We need the length of fume duct that serves one 1,040 mm bay of a laser cutting table; 240 a year. Take x from the bay's middle, y from the duct's centre line and heights from the shop floor.

It stands on a floor plate 482 wide whose top is at 273, and butts against the next lengths at x ±520. Cross members at both ends leave room up to 427; the funnels' side walls end at y ±245, near x ±460.

It must draw 6,000 m³/h from both sides of the bay, at 20 to 28 m/s so that dust stays airborne. A shutter, made to suit your openings, slides along the outside by 200 and must close them fully. Its air cylinder sits on top, with M5 screws at x −412 and −88, y ±14, and pushes with up to 480 N. Hot dust and stray sparks get in.

Air speed sets the section. An upturned channel 460 wide and 147 high in 3 mm sheet leaves 454 x 144 inside, so 1.67 m³/s runs at 25.5 m/s. It stays 7 below the cross members and leaves 11 of floor plate on each side for the weld.

Each flank has two ports of 180 x 100. The four together give 0.072 m², or 23 m/s. They are 180 long because the shutter moves 200: one stroke uncovers a port completely. Their centres are 400 apart, which leaves 220 of closed wall between them. A 180 window in the shutter can park there with 20 of overlap at each end.

S235 stands the sparks and welds to the floor plate. The blank is laser cut with its ports and gets two bends. Four 6.4 holes in the top take M5 press nuts, since 3 mm is thin for a thread that holds a working cylinder.

CAD program (OpenSCAD, mm):

```openscad
// Bay duct.

$fn = 96;

CLINCH_5 = 6.4;  // press nuts for thin sheet: hole
DECK = 3;  // sheet of the duct and its floor plate
FRAME_PITCH = 1040;
LOWER_Z = 270;
DUCT_HALF = 230;
DUCT_TOP = 420;
PORT = [180, 100];
PORT_X = [-300, 100];
PORT_Z = 345;
PORT_R = 10;
CYLINDER_X = -400;
CYLINDER_L = 300;
CYLINDER_SCREWS = [for (x = [-12, CYLINDER_L + 12], y = [-14, 14]) [x, y]];
eps = 0.01;

// Outline with a flat foot and rounded upper corners.
module arch(half, bottom, top, r) {
    hull() {
        translate([-half, bottom])
            square([2 * half, 1]);
        for (side = [-1, 1])
            translate([side * (half - r), top - r])
                circle(r);
    }
}

// Sheet bent about the x axis, open at the bottom.
module duct(length) {
    rotate([90, 0, 90])
        linear_extrude(length, center = true)
            difference() {
                arch(DUCT_HALF, LOWER_Z + DECK, DUCT_TOP, 2 * DECK);
                arch(DUCT_HALF - DECK, LOWER_Z + DECK - eps, DUCT_TOP - DECK, DECK);
            }
}

module duct_port(x, z) {
    translate([x, 0, z])
        rotate([90, 0, 0])
            linear_extrude(2 * (DUCT_HALF + 10), center = true)
                offset(r = PORT_R)
                    square([PORT[0] - 2 * PORT_R, PORT[1] - 2 * PORT_R], center = true);
}

difference() {
    duct(FRAME_PITCH);
    for (x = PORT_X)
        duct_port(x, PORT_Z);
    for (p = CYLINDER_SCREWS)
        translate([CYLINDER_X + p[0], p[1], DUCT_TOP - DECK - eps])
            cylinder(d = CLINCH_5, h = DECK + 2 * eps);
}
```
